A swing handle should click shut without its key. Its lock carries a catch; you design the sprung piece that the catch snaps behind, 2,000 a year.

The datum is the lock's axis at the door's face: x up the door, z toward the user. The catch is 2 mm thick and reaches x 9. It arrives from the front and rests at z −3.7 to −1.7. The key turns it by 90°, and then it reaches only x 5.5.

Your piece slides along x in a well from z −8.7 to 1.5, closed at x 34. Ribs 3.4 mm apart guide it, and a stop at x 9.7 stands up to z −5.7. The well's front wall, z 1.5 to 4, has a slot 3.6 mm wide that ends at x 14. A spring, 3.2 mm across and 11 long as fitted, pushes from x 34.

A 100 N pull on the locked handle puts 138 N on the catch. The well gets damp.

All the working shape lies in one plane, so the keeper is a flat profile standing on edge: 3 mm stainless 304, laser cut, with no bending or plating. Tumbling smooths its ramp.

The nose stands out to x 6.5 and laps the catch by 2.5 mm. Its front is a ramp, 2.7 mm back over 5.2 mm of height, so the arriving catch pushes the keeper aside. The hook's underside is at z −1.5, 0.2 mm clear of the resting catch. Turned by the key, the catch passes the nose with 1 mm to spare.

The foot rests on the stop at x 9.7. The nose's back is at x 11, so the slot's end allows 3 mm of travel, 0.5 more than the catch needs. A notch 7 mm long in the tail holds the spring.

A pull presses the body against the well's front wall. At the nose's root, 138 N × 1.95 mm on a section 3 × 5.5 mm gives 18 MPa.

CAD program (FreeCAD, mm):

```python
"""Keeper. A sprung bolt that stands on edge in the well. The catch pushes its ramp aside, and the lever clicks home.

Drawn lying flat: y here is the brief's z, toward the user, and z runs across the keeper's thickness."""

import FreeCAD as App
import Part
from FreeCAD import Vector

HEAVY = 3
EDGE = 0.3
WALL = 2.5
PLAY = 0.3
SEAT = 1.5
LOCK_L = 19
LOCK_SEAT = 17.5
CATCH_L = 9
CATCH_Z = LOCK_SEAT - LOCK_L - 0.2
NOSE, NOSE_BACK, KEEPER_FOOT, KEEPER_TAIL, KEEPER_TRAVEL = 6.5, 11, 9.7, 30, 3  # along the keeper, from the cylinder's axis
KEEPER_SPRING = 3.2
KEEPER_FITTED = 11
WELL_END = KEEPER_TAIL + KEEPER_TRAVEL + 1
FLOOR = SEAT + WALL
ROD_Z = -11.5
DECK = ROD_Z + PLAY
KEEPER_Z = (DECK + WALL + SEAT) / 2  # midway between the well's floor and its front wall

low, high, hook = DECK + WALL + 0.2, SEAT - 0.2, CATCH_Z + 0.2
outline = [(KEEPER_FOOT, low), (KEEPER_TAIL, low), (KEEPER_TAIL, high), (NOSE_BACK, high), (NOSE_BACK, FLOOR), (CATCH_L + 0.2, FLOOR),
           (NOSE, hook + EDGE), (NOSE, hook), (KEEPER_FOOT, hook)]
points = [Vector(x, y, -HEAVY / 2) for x, y in outline]
keeper = Part.Face(Part.makePolygon(points + [points[0]])).extrude(Vector(0, 0, HEAVY))

# seat of the spring
seat_w = KEEPER_SPRING + PLAY
seat = Part.makeBox(KEEPER_FITTED, seat_w, HEAVY,
                    Vector(WELL_END - KEEPER_FITTED, KEEPER_Z - seat_w / 2, -HEAVY / 2))

result = keeper.cut(seat)
Part.show(result)
```
